An air cylinder that feeds a small screwdriving head must be held at each end on a flat aluminium plate, with its axis 20 mm above the plate. Each end has a flat shoulder with a 16 mm spigot; the front one is threaded M16 x 1.5 and takes a nut 6 mm thick, the rear one stays free. Two M4 threads in the plate wait 13 mm beyond each shoulder, 16 mm to either side of the axis, and there are 23 mm of room on each side. The cylinder pushes and pulls with up to 100 N along its axis, which the front holder must be able to take alone. The shop needs 600 of these holders a year for use indoors.

The load is small and the shape is an angle, so I cut it from 2.5 mm DC01 sheet by laser and bend it once, with a 2 mm inside radius. A milled block would do no more. At the bend, 100 N acts 18.75 mm above the middle of the sole; over a section 44 mm wide and 2.5 mm thick that is about 41 MPa, far below yield.

The 16.2 mm hole leaves 0.2 mm of play on the spigot, so the cylinder can be lined up before its nut is tightened. The upright narrows from 44 mm at the bend to a round crown of 11.5 mm radius, which leaves 3.4 mm of steel round the hole. The sole is 18 mm long from the shoulder's face and has 4.5 mm holes for the M4 screws. Tumbling takes off the laser's burr, and 8 microns of nickel keep rust away.

CAD program (CadQuery, mm):

```python
"""Cylinder foot. It stands on z = 0, and the cylinder's shoulder bears on y = 0."""

import math
import cadquery as cq

CLEARANCE = 4.5
FOOT_T, FOOT_R, FOOT_W, FOOT_L, FOOT_AXIS, FOOT_CROWN = 2.5, 2, 44, 18, 20, 11.5
FOOT_SCREWS, FOOT_SCREW_AT, FOOT_HOLE = 32, 13, 16.2


def foot_upright():
    """The upright above the bend, with the cylinder's axis at the origin."""
    low = FOOT_T + FOOT_R - FOOT_AXIS
    lean = math.atan2(low, FOOT_W / 2) + math.acos(FOOT_CROWN / math.hypot(low, FOOT_W / 2))
    x, y = FOOT_CROWN * math.cos(lean), FOOT_CROWN * math.sin(lean)
    return (
        cq.Workplane("XZ")
        .moveTo(-x, y)
        .lineTo(-FOOT_W / 2, low)
        .lineTo(FOOT_W / 2, low)
        .lineTo(x, y)
        .threePointArc((0, FOOT_CROWN), (-x, y))
        .close()
        .moveTo(0, 0)
        .circle(FOOT_HOLE / 2)
        .extrude(FOOT_T)
    )


def foot_sole():
    """The sole and the bend, as one profile across the foot's width."""
    bend = FOOT_T + FOOT_R
    mid = math.sqrt(0.5)
    sole = (
        cq.Workplane("YZ")
        .moveTo(-FOOT_L, 0)
        .lineTo(-bend, 0)
        .threePointArc((-bend + bend * mid, bend - bend * mid), (0, bend))
        .lineTo(-FOOT_T, bend)
        .threePointArc((-bend + FOOT_R * mid, bend - FOOT_R * mid), (-bend, FOOT_T))
        .lineTo(-FOOT_L, FOOT_T)
        .close()
        .extrude(FOOT_W / 2, both=True)
        .edges("|Z and <Y")
        .fillet(FOOT_R)
    )
    screws = (
        cq.Workplane("XY", origin=(0, -FOOT_SCREW_AT, 0))
        .rarray(FOOT_SCREWS, 1, 2, 1)
        .circle(CLEARANCE / 2)
        .extrude(FOOT_T)
    )
    return sole.cut(screws)


result = foot_sole().union(foot_upright().translate((0, 0, FOOT_AXIS)))
```
